Design the left half of the outer skin round a steel fan duct on a firefighting robot, 40 a year. Take x rearward along the duct from its tilt trunnions. The skin runs from a mouth ring of 416 mm radius at x = −1175 to about x = 330, and clears a mist ring of 443 mm radius at x = −1100 and a duct flange of 490 mm radius at x = −200. M8 posts stand at x = −928 (four), −60 and 240 (one each, near the top) and 260 (on the flank); a lamp bracket with four M6 threads lies between x = −993 and −710. Each screw passes through the skin in a flanged steel sleeve 4.1 mm long, with a shank of 10.5 mm for M8 and 8 mm for M6, so that it doesn't clamp the skin. A lamp pod sits outside, over the bracket; two of its screw heads, 10.5 mm wide, and a cable grommet for a 30 mm hole need openings too. The trunnion needs 160 mm of free radius, and tilt cylinders come up from below. Their tilt arms run inside the skin from the trunnion forward to x = −360, and stand out to 561 mm beside the duct's axis. The skin carries only itself, sees −20 to 180 °C, and may not need costly tooling.

Heat picks the material. At 180 °C ABS and polycarbonate sag, while PPSU keeps its shape to about 200 °C. I vacuum form it from 8 mm coloured sheet over a single male mould. A half round has 1.6 times the area of its opening, and the mould's ends bring that to about 2, so some 4 mm of wall is left on average. Toward the split, where the top screws sit, it comes out thinner than the 4 mm drawn, and lies looser under its sleeves; blowing the hot sheet into a bubble before the mould rises evens out the wall and keeps that small. I then trim it on a router and drill it in a jig. Where the wall stays thicker, the router faces it to 4 mm round the holes and under the lamp pod, to suit the sleeves. It needs no paint.

PPSU expands about 44 millionths per kelvin more than steel. The half is therefore fixed at one lamp-bracket screw, at x = −856, with an 8.4 mm hole. From there to the rearmost screw, 1,116 × 160 × 44 × 10⁻⁶ = 7.9 mm of growth must go somewhere. The three rear screws sit in slots that run 9 mm ahead of them and 3 mm behind, for heat and frost. The other holes are oversize, and a 3 mm gap at the mouth ring takes the 2.2 mm there. Round the duct the M8 sleeves have only 1.25 mm of play, while a radius of 495 mm grows by 495 × 160 × 44 × 10⁻⁶ = 3.5 mm. The hot skin therefore bows outward between its screws by about that much.

A notch of 185 mm radius frees the trunnion, and the rear underside is cut away for the cylinders. The flanks widen into creased cheeks, which clear the tilt arms and stiffen the thin sheet.

CAD program (CadQuery, mm):

```python
"""Left cowl."""

import math
import cadquery as cq

PLATE = 12
COVER = 3
GROMMETS = {"plate": (40, 32, PLATE), "nose": (70, 60, PLATE), "roof": (20, 15, COVER), "duct": (50, 42, 4), "lamp": (30, 24, 8), "camera": (20, 15, 2)}  # hole, bore, panel
SLEEVES = {6: (8, 4.1, 16, 11.5), 8: (10.5, 4.1, 20, 13)}  # shank, its length, flange, and the hole in which the cowl can swell
MOUTH_X = -1175
COWL_WALL = 4
COWL_REAR = 330
COWL_LIP_R = 40
COWL_GAP = 1.5
MOUTH_GAP = 3
COWL_ROUND = [(MOUTH_X, 416), (-1122, 452), (-500, 491), (COWL_REAR, 494)]  # x, radius
COWL_CHEEK = [(-1125, 392, 150), (-1020, 468, 178), (-690, 545, 196), (-300, 585, 205), (100, 585, 210), (400, 562, 210)]  # x, half width, upper crease
COWL_CREASE_Z, COWL_NOTCH_R = -95, 185
COWL_FIXED_HOLE, COWL_SLOT = 8.4, (9, 3)  # the cowl's one fixed point, and how far its slots run ahead of their screws and behind them
COWL_HEM = [(-690, -84), (-768, -150), (-868, -480)]
COWL_POSTS = {"Front cowl post": (-928, (78, 60, -30, -66)), "Middle cowl post": (-60, (78,)), "Rear cowl post": (240, (78,))}
FLANK_POST_X = 260
POD_LAMP_SCREWS, LAMP_POD_SCREWS = [(70, 45), (70, 105)], [(20, -44), (160, -44), (310, -44), (310, 120)]
AFT = (1, 0, 0)


def polar(r, degrees, centre=(0, 0)):
    return centre[0] + r * math.cos(math.radians(degrees)), centre[1] + r * math.sin(math.radians(degrees))


def along(a, b, run, left=0):
    """The point so far from a toward b, and so far to the left of that line."""
    length = math.dist(a[:2], b[:2])
    u, v = (b[0] - a[0]) / length, (b[1] - a[1]) / length
    return a[0] + u * run - v * left, a[1] + v * run + u * left


def heading(a, b):
    return math.degrees(math.atan2(b[1] - a[1], b[0] - a[0]))


def rim(workplane, points):
    """A closed outline through (u, v); a third number rounds that corner."""
    corners = []
    for before, here, after in zip(points[-1:] + points[:-1], points, points[1:] + points[:1]):
        if len(here) == 2:
            corners.append((here,))
            continue
        turn = (heading(here, after) - heading(here, before) + 180) % 360 - 180
        half, r = math.radians(abs(turn)) / 2, here[2]
        start, end = along(here, before, r / math.tan(half)), along(here, after, r / math.tan(half))
        middle = ((start[0] + end[0]) / 2, (start[1] + end[1]) / 2)
        corners.append((start, along(here, middle, r / math.sin(half) - r), end))
    outline = workplane.moveTo(*corners[0][0])
    for corner, following in zip(corners, corners[1:] + corners[:1]):
        if len(corner) == 3:
            outline = outline.threePointArc(corner[1], corner[2])
        outline = outline.lineTo(*following[0])
    return outline.close()


def cowl_line(x, inset=0):
    """The cowl's profile at x, a parabola through the last three points of COWL_ROUND: the point so far under the skin, and the slope there."""
    (x0, r0), (x1, r1), (x2, r2) = COWL_ROUND[1:]
    first = (r1 - r0) / (x1 - x0)
    second = ((r2 - r1) / (x2 - x1) - first) / (x2 - x0)
    r, slope = r0 + (x - x0) * (first + second * (x - x1)), first + second * (2 * x - x0 - x1)
    return along((x, r), (x + 1, r + slope), 0, -inset), slope


def cowl_seat(x, degrees):
    """The cowl's outer skin at x, where it is round: a plane whose normal points outward."""
    (x, r), slope = cowl_line(x)
    return cq.Plane((x, *polar(r, degrees)), (0, *polar(1, degrees + 90)), (-slope, *polar(1, degrees)))


def cowl_cheek_section(k, inset):
    x, half_width, crease = COWL_CHEEK[k]
    slopes = [heading(a, b) for a, b in zip(COWL_CHEEK, COWL_CHEEK[1:])][max(k - 1, 0):k + 1]
    station, w = polar(inset / math.cos(math.radians(slopes[0] - slopes[-1]) / 2), (slopes[0] + slopes[-1]) / 2 - 90, (x, half_width))
    r, inset = cowl_line(x)[0][1], half_width - w
    upper, lower = (-0.5 * r, 0.84 * r), (-300, COWL_CREASE_Z - 0.62 * (half_width - 300))
    corners = []
    for inner, corner, left in ((upper, (-half_width, crease), inset), (lower, (-half_width, COWL_CREASE_Z), -inset)):
        a, b = along(inner, corner, 0, left), along(inner, corner, 100, left)
        corners.append((a, (-w, a[1] + (b[1] - a[1]) * (-w - a[0]) / (b[0] - a[0]))))
    outline = [(-100, 0), corners[0][0], (*corners[0][1], 30 - inset), (*corners[1][1], 10 - inset), corners[1][0]]
    return rim(cq.Workplane("YZ", origin=(station, 0, 0)), outline).val()


def cowl_body(inset, beyond=0):
    """The left half of the cowl as a solid, so far inside its skin and run on so far past its ends."""
    lip, shoulder = COWL_ROUND[:2]
    crease = math.radians(heading(lip, shoulder)) - math.atan(cowl_line(shoulder[0])[1])
    start, knee = along(lip, shoulder, -beyond - 5, -inset), along(shoulder, lip, inset * math.tan(crease / 2), inset)
    back = [cowl_line(shoulder[0] + 15 + k * (COWL_REAR + 10 - shoulder[0]) / 6, inset)[0] for k in range(7)]
    barrel = cq.Solid.makeLoft([cq.Workplane("YZ", origin=(x, 0, 0)).circle(r).val() for x, r in back])
    nose = rim(
        cq.Workplane("XY"),
        [(start[0], 0), start, (*knee, COWL_LIP_R - inset), back[0], (back[0][0], 0)],
    ).revolve(360, (0, 0, 0), (1, 0, 0))
    cheek = cq.Solid.makeLoft([cowl_cheek_section(k, inset) for k in range(len(COWL_CHEEK))], True)
    front = MOUTH_X + MOUTH_GAP - beyond
    half = cq.Workplane("XY", origin=(front, -700, -700)).box(
        COWL_REAR + beyond - front, 700 + beyond - COWL_GAP, 1400, centered=False
    )
    return cq.Workplane(obj=barrel).union(nose).union(cq.Workplane(obj=cheek)).intersect(half)


def cowl_cutaway():
    """What is trimmed off, seen from the side: the rear underside and the notch round the trunnion."""
    z, r = COWL_HEM[0][1], COWL_NOTCH_R
    return [(*COWL_HEM[0], 30), (*COWL_HEM[1], 30), along(COWL_HEM[1], COWL_HEM[2], 480), (COWL_REAR + 30, -610), (COWL_REAR + 30, z), (r, z), (r, r, r - 5), (-r, r, r - 5), (-r, z)]


def lamp_pod_plane():
    """On the cowl's flat flank: u runs aft from the pod's front and v up from its lower edge."""
    a, b = ((x, -w) for x, w, crease in COWL_CHEEK[1:3])
    return cq.Plane((*along(a, b, 8), 8), (b[0] - a[0], b[1] - a[1], 0), (b[1] - a[1], a[0] - b[0], 0))


LAMP_WAY = (160, 75)


def cowl_slot_seats():
    """The screws behind the pod, on planes whose x points aft: those on top, then the one on the flank."""
    seats = []
    for post in ("Middle cowl post", "Rear cowl post"):
        x, angles = COWL_POSTS[post]
        for angle in angles:
            seats.append(cq.Plane(cowl_seat(x, 180 - angle).origin, AFT, (0, *polar(1, 180 - angle))))
    a, b = (row[:2] for row in COWL_CHEEK[-2:])
    x, y = along(a, b, FLANK_POST_X - a[0])
    return seats + [cq.Plane((x, -y, 0), AFT, (0, -1, 0))]


def make_left_cowl():
    cowl = cowl_body(0).cut(cowl_body(COWL_WALL, 10))
    cowl = cowl.cut(rim(cq.Workplane("XZ", origin=(0, 700, 0)), cowl_cutaway()).extrude(1400))

    x, angles = COWL_POSTS["Front cowl post"]
    for angle in angles:
        seat = cq.Workplane(cowl_seat(x, 180 - angle)).workplane(offset=-10)
        cowl = cowl.cut(seat.circle(SLEEVES[8][3] / 2).extrude(20))

    for plane in cowl_slot_seats():
        seat = cq.Workplane(plane).workplane(offset=-10).center((COWL_SLOT[1] - COWL_SLOT[0]) / 2, 0)
        cowl = cowl.cut(seat.slot2D(sum(COWL_SLOT) + SLEEVES[8][3], SLEEVES[8][3]).extrude(20))

    pod_holes = (
        cq.Workplane(lamp_pod_plane())
        .workplane(offset=-10)
        .pushPoints([LAMP_POD_SCREWS[1]])
        .circle(COWL_FIXED_HOLE / 2)
        .pushPoints(LAMP_POD_SCREWS[:1] + LAMP_POD_SCREWS[2:])
        .circle(SLEEVES[6][3] / 2)
        .pushPoints(POD_LAMP_SCREWS)
        .circle(14 / 2)
        .pushPoints([LAMP_WAY])
        .circle(GROMMETS["lamp"][0] / 2)
        .extrude(20)
    )
    return cowl.cut(pod_holes)


result = make_left_cowl()
```
